- A sleeve for the magnetic release of a circuit breaker. It guides a steel plunger inside a coil and keeps the two apart.
- Datum: the inner face of the yoke's front leg, on the axis.
- A fixed core stands on that leg: a collar 7 mm across up to 0.8 mm, then 6.1 mm across up to 5.0 mm.
- The plunger is 5.7 mm across and 11 mm long. At rest it lies from 8.5 to 19.5 mm, and the sleeve must stop it there. A spring holds it back with 1.9 N; on a fault it jumps 3.5 mm toward the core and then returns.
- The coil is 8.6 mm inside, from 0.85 to 14.15 mm.
- The yoke's rear leg has an 8.5 mm hole, from 15.0 to 16.2 mm.
- A housing rib stands at 20.45 mm. It is open for 3 mm at the axis.
- The plunger must not be slowed by trapped air, nor jam when the room is damp.
- The coil gives off about 1 W. 1,500,000 a year.

Guide, stop and insulation can be one piece here: a thin cup, closed at the plunger's end. It is moulded in glass-filled, flame-retardant PBT, which takes up little water, so the bore keeps its size in damp air.

- The cup is 19.5 mm long. It lies between the core's collar and the housing rib with 0.15 mm of play in all, so it needs no fastening.
- The bore is 6.3 mm at the rim and 5.9 mm at the floor. That leaves 0.1 mm round the core at the rim and 0.1 mm round the plunger at rest.
- The outside is 8.4 mm at the closed end and 8.0 mm at the rim, so the cup slides through the yoke's hole and the coil rim first.
- These tapers are the mould's draft of 0.6 degrees. They leave a wall of about 0.85 mm at the rim and 1.2 mm near the floor.
- The floor is 0.9 mm thick and stops the returning plunger. A 2 mm hole in it lets the air in and out.

CAD program (FreeCAD, mm):

```python
"""Bobbin. z = 0 is the floor's inner face, 19.5 mm from the brief's datum; +z points away from the core."""

import math

import FreeCAD as App
import Part
from FreeCAD import Vector

DRAFT = 0.6
PLAY = 0.1
YOKE_Y = 4.2
CORE_L = 5
COLLAR_T = 0.8
BOBBIN_D, BOBBIN_BORE, BOBBIN_FLOOR = 8.4, 6.3, 0.9
PLUNGER_L = 11
STROKE = 3.5
CORE_FACE = YOKE_Y + CORE_L
PLUNGER_Y = CORE_FACE + STROKE
BOBBIN_Y = PLUNGER_Y + PLUNGER_L


def prism(radius, z0, z1):
    """Extrudes a disc from z0 to z1, narrowing by the draft."""
    length = abs(z1 - z0)
    end_radius = radius - length * math.tan(math.radians(DRAFT))
    return Part.makeCone(radius, end_radius, length, Vector(0, 0, z0), Vector(0, 0, z1 - z0))


rim = YOKE_Y + COLLAR_T + PLAY - BOBBIN_Y
bobbin = prism(BOBBIN_D / 2, BOBBIN_FLOOR, rim)
bobbin = bobbin.cut(prism(BOBBIN_BORE / 2, rim, 0))
bobbin = bobbin.cut(Part.makeCylinder(1, BOBBIN_FLOOR + 2, Vector(0, 0, -1)))  # vents the plunger

result = bobbin
Part.show(result)
```
